In a small sprue gripper, a piston rod drives two toggle links that close the jaws. You design the piece at the rod's end that pushes both links.

Datum: the rod's end face and axis. The rod is 8 mm in diameter, with an M3 thread 8 mm deep in its end. The links hang on 3 mm pins, 10 mm long, whose axes lie 8 mm below the end face and 6.5 mm to each side. The links are 4 mm thick with 3.1 mm end radii, and swing outwards from the pins. Everything slides between two cheeks 10.2 mm apart, which also keep the pins from slipping out. Only from below, between the open jaws, can a key reach the piece once it is in place.

The rod pushes with up to 227 N, and near the closed position each link answers with about 290 N. It works every moulding cycle. 300 a year.

Pins turn in this piece at every cycle, so I want a harder steel than mild: C45, milled and blackened.

It is a block 10 mm thick, which slides in the 10.2 mm gap with 0.1 mm each side. It is 20.2 mm wide and 11.6 mm high. A 4.2 mm slot through the lower part takes both links and leaves ears of 2.9 mm on either side. The pins run in 3.03 mm holes. 290 N on 3 x 5.8 mm is 17 MPa, low enough for a joint that gets little oil.

One M3 screw fixes it to the rod from below. Its head sinks into a 6 mm counterbore between the two pin holes, with 2.8 mm of steel left in the ears to each hole. Under the head 4 mm remain, so a 10 mm screw has 6 mm of thread in the rod.

CAD program (build123d, mm):

```python
"""Cross head. It is screwed to the rod's end from below, between the open jaws.

The origin lies midway between the pins' axes, 8 mm below the rod's end face; z points up to the rod, and the pins lie along x.
"""

import math
from build123d import *

CUT = Mode.SUBTRACT
X, Y, Z = Vector(1, 0, 0), Vector(0, 1, 0), Vector(0, 0, 1)
SIDES = (-1, 1)
CLEAR = {3: 3.4, 4: 4.5, 5: 5.5, 6: 6.6, 8: 9, 10: 11, 12: 13.5}  # ISO 273 clearance holes
CBORE = {3: 6, 4: 8, 5: 9.5, 6: 10.5, 8: 15, 10: 18}  # counterbores for ISO 4762 heads
JAW_W = 10
LINK_SLOT = 4.2
CROSS_PIN_Y = 6.5
LINK_HOLE = 3.03
CROSS_TOP, CROSS_SLOT, CROSS_SCREW_FLOOR = 8, 3.6, 4


def frame(origin, way=Z, x=None):
    """A place whose z axis points along way."""
    return Plane(origin=origin, z_dir=way, x_dir=x).location


def point(axis, u, v, w):
    """The point at w along axis; u and v are the other two coordinates, in the order x, y, z."""
    return Vector(w, u, v) if axis == X else Vector(u, w, v) if axis == Y else Vector(u, v, w)


def rounded(corners, axis=Z, level=0):
    """A sketch square to axis through corners (u, v) or (u, v, radius)."""
    spots, runs = [point(axis, *c[:2], level) for c in corners], []
    for k, corner in enumerate(corners):
        here, radius = spots[k], corner[2] if len(corner) > 2 else 0
        back, on = (spots[k - 1] - here).normalized(), (spots[(k + 1) % len(spots)] - here).normalized()
        half = math.radians(back.get_angle(on)) / 2
        reach, middle = radius / math.tan(half), radius / math.sin(half) - radius
        runs.append((here + back * reach, here + (back + on).normalized() * middle, here + on * reach) if radius else (here,))
    arcs = [Edge.make_three_point_arc(*run) for run in runs if len(run) > 1]
    lines = [Edge.make_line(a[-1], b[0]) for a, b in zip(runs, runs[1:] + runs[:1]) if (a[-1] - b[0]).length > 1e-6]
    return Face(Wire(arcs + lines))


def oblong(u, v, radius=0):
    return [(u[0], v[0], radius), (u[1], v[0], radius), (u[1], v[1], radius), (u[0], v[1], radius)]


def about(middle, size):
    return middle - size / 2, middle + size / 2


def prism(corners, axis, span, mode=Mode.ADD):
    extrude(rounded(corners, axis, span[0]), span[1] - span[0], dir=axis, mode=mode)


def block(x, y, z, mode=Mode.ADD):
    with Locations((sum(x) / 2, sum(y) / 2, sum(z) / 2)):
        Box(abs(x[1] - x[0]), abs(y[1] - y[0]), abs(z[1] - z[0]), mode=mode)


def rounds(d, axis, span, spots=((0, 0),), mode=Mode.ADD):
    with Locations(*[frame(point(axis, *spot, sum(span) / 2), axis) for spot in spots]):
        Cylinder(d / 2, abs(span[1] - span[0]), mode=mode)


def holes(d, axis, span, spots=((0, 0),)):
    rounds(d, axis, span, spots, CUT)


def sunk(d, axis, span, floor, spots=((0, 0),)):
    """Clearance holes through span, counterbored from its first end to floor."""
    holes(CLEAR[d], axis, span, spots)
    holes(CBORE[d], axis, (span[0], floor), spots)


across = about(0, 2 * (CROSS_PIN_Y + CROSS_SLOT))
with BuildPart() as head:
    prism(oblong(across, (-CROSS_SLOT, CROSS_TOP), 2), X, about(0, JAW_W))
    block(about(0, LINK_SLOT), across, about(0, 2 * CROSS_SLOT), CUT)
    holes(LINK_HOLE, X, about(0, JAW_W), [(s * CROSS_PIN_Y, 0) for s in SIDES])
    sunk(3, Z, (-CROSS_SLOT, CROSS_TOP), CROSS_SCREW_FLOOR)

result = head.part
```
